This beam stands out from one post of a wagon's rear portal and holds a seat for one end of a load carrier. Taking the post's inner face as datum, the post is 220 mm wide, the seat is centred 690 out, is 180 long and 160 wide, is welded to the beam's flat top and presses down with 15.2 kN; a knee brace 168 wide stands on the same top, from the post out to 286; from 840 outward the space must stay free for passing hangers, and an 8 mm plate will close the beam's end. One a year is needed, for indoor use.

With the knee left out of the sum, it is a cantilever with 15.2 kN × 0.69 m = 10.5 kNm at the post. A 200 × 200 × 8 square tube in S355 carries that at 29 MPa and bends by 0.2 mm under the seat, so the load hardly asks for this size.

The seat and the knee do. Between its rounded corners the tube's top is flat over 200 − 2 × 16 = 168, which just takes the knee, and the 160 of the seat. A 180 tube of the same wall has only 148 and would leave the sides of both hanging over the radius. At 200 the beam also stays inside the post's 220 face, though its side walls land where the post's corners begin to round, and the weld there fills a gap of up to 3.

It is sawn square at both ends to 832, which with the end plate comes to exactly 840. The seat ends at 780.

CAD program (CadQuery, mm):

```python
"""Rear right crossbeam."""

import cadquery as cq

CAP_T = 8
POST = (220, 220, 10)
POST_X = 1590
POST_FACE = POST_X - POST[0] / 2
BEAM = (200, 200, 8)
HOIST_X, REAR_GAP = 240, 800  # the hangers pass through the gap when the empty wagon leaves
REAR_RIGHT_L = POST_FACE - HOIST_X - REAR_GAP / 2 - CAP_T


def hollow(w, h, wall, length):
    """A rectangular hollow section about the X axis."""
    outer = cq.Workplane("YZ").rect(w, h).extrude(length).edges("|X").fillet(2 * wall)
    inner = (
        cq.Workplane("YZ")
        .rect(w - 2 * wall, h - 2 * wall)
        .extrude(length)
        .edges("|X")
        .fillet(wall)
    )
    return outer.cut(inner)


result = hollow(*BEAM, REAR_RIGHT_L)
```
